The rear wall of a sideboard drawer that holds 10 kg of cutlery or linen. It ties the two side walls together and takes the push of the contents when the drawer is slammed.

- The side walls' outer faces must end up 382 mm apart, whatever their plywood measures (14.3 to 15.3 mm). They are 150 mm high, and their ends are cut to exactly 14 mm thick.
- Each side ends in six dovetails at 25 mm pitch, the lowest centred 12.5 mm above the lower edge. A tail is 6 mm thick, flush with the side's outer face, and 9.7 mm long. It widens from 11.0 to 13.7 mm and has 2 mm radii at its root. The sides are pushed on from left and right.
- A 6 mm bottom panel lies with its underside 9.5 mm above the lower edge and reaches 5.5 mm into this wall.
- Quantity: 400 a year.

Dovetails need a material with some strength across the cut, so the wall is 15 mm plywood, routed with a dovetail cutter and varnished.

The sockets are 10 mm deep below the seat and open at the wall's ends, so the sides slide in sideways, and the contents then can't push this wall off them. Behind them 4 mm of wood stays whole. The cutter leaves each socket with a round end, less than 14 mm in from the wall's end, and the 14 mm side covers it. The socket mouths are chamfered to clear the radii at the tails' roots.

Width is controlled by a 1 mm rebate, 14 mm wide, at each end. The sides are clamped against its step, so the box comes out 382 mm wide however thick the sheet is.

The bottom's groove is 6.4 mm wide and 6 deep. It runs straight through, and its open ends fall at the lowest socket, where the tail hides them.

CAD program (FreeCAD, mm):

```python
"""Drawer back. The origin is in the middle of the inner face, Y points up and the thickness lies below z = 0; the lower edge is at y = -75."""

from math import radians, tan
import FreeCAD as App
import Part
from FreeCAD import Vector

CASE_W = 885
SIDE_T = 22
DIVIDER_T = 25  # the upright panel between the sideboard's two drawers
GROOVE_W = 6.4
INNER_W = CASE_W - 2 * SIDE_T
SLIDE_ROOM = 13
BOX_T, BOX_H, BOX_GROOVE_DEEP, BOX_LIP = 15, 150, 6, 9.5
BOX_STEP = 1  # a rebate at each end: the sides are clamped against its step, which sets the box's width
BOX_SEAT_T = 14
TAIL_PITCH, TAIL_W, TAIL_L, TAIL_T, TAIL_SLOPE, TAIL_R = 25, 14, 10, 6, 8, 2
TAIL_NECK = TAIL_W - 2 * TAIL_L * tan(radians(TAIL_SLOPE))
TAIL_COUNT = BOX_H // TAIL_PITCH
BOX_W = (INNER_W - DIVIDER_T) / 2 - 2 * SLIDE_ROOM
BOX_GROOVE_Y = BOX_LIP + (GROOVE_W - BOX_H) / 2  # runs out behind the lowest tail

# round-ended as the dovetail cutter leaves it, its mouth eased for the tail's root
mouth = TAIL_NECK / 2 + TAIL_R
ease = TAIL_R / (1 + tan(radians(TAIL_SLOPE)))  # depth at which the 45 degree easing meets the flank
section = Part.Face(
    Part.makePolygon(
        [
            Vector(0, 0, -TAIL_L),
            Vector(0, TAIL_W / 2, -TAIL_L),
            Vector(0, mouth - ease, -ease),
            Vector(0, mouth, 0),
            Vector(0, 0, 0),
            Vector(0, 0, -TAIL_L),
        ]
    )
)
half = section.extrude(Vector(TAIL_T, 0, 0))
round_end = section.revolve(Vector(0, 0, 0), Vector(0, 0, 1), 180)
socket = half.multiFuse([half.mirror(Vector(0, 0, 0), Vector(0, 1, 0)), round_end]).removeSplitter()
left_socket = socket.mirror(Vector(0, 0, 0), Vector(1, 0, 0))
socket_x = BOX_W / 2 - TAIL_T
sockets = []
for i in range(TAIL_COUNT):
    y = (i - (TAIL_COUNT - 1) / 2) * TAIL_PITCH
    sockets.append(socket.translated(Vector(socket_x, y, -BOX_STEP)))
    sockets.append(left_socket.translated(Vector(-socket_x, y, -BOX_STEP)))

wall = Part.makeBox(BOX_W, BOX_H, BOX_T, Vector(-BOX_W / 2, -BOX_H / 2, -BOX_T))
for x in (-BOX_W / 2, BOX_W / 2 - BOX_SEAT_T):
    wall = wall.cut(Part.makeBox(BOX_SEAT_T, BOX_H, BOX_STEP, Vector(x, -BOX_H / 2, -BOX_STEP)))
for s in sockets:
    wall = wall.cut(s)
groove = Part.makeBox(
    BOX_W, GROOVE_W, BOX_GROOVE_DEEP, Vector(-BOX_W / 2, BOX_GROOVE_Y - GROOVE_W / 2, -BOX_GROOVE_DEEP)
)
wall = wall.cut(groove).removeSplitter()

result = wall
Part.show(result)
```
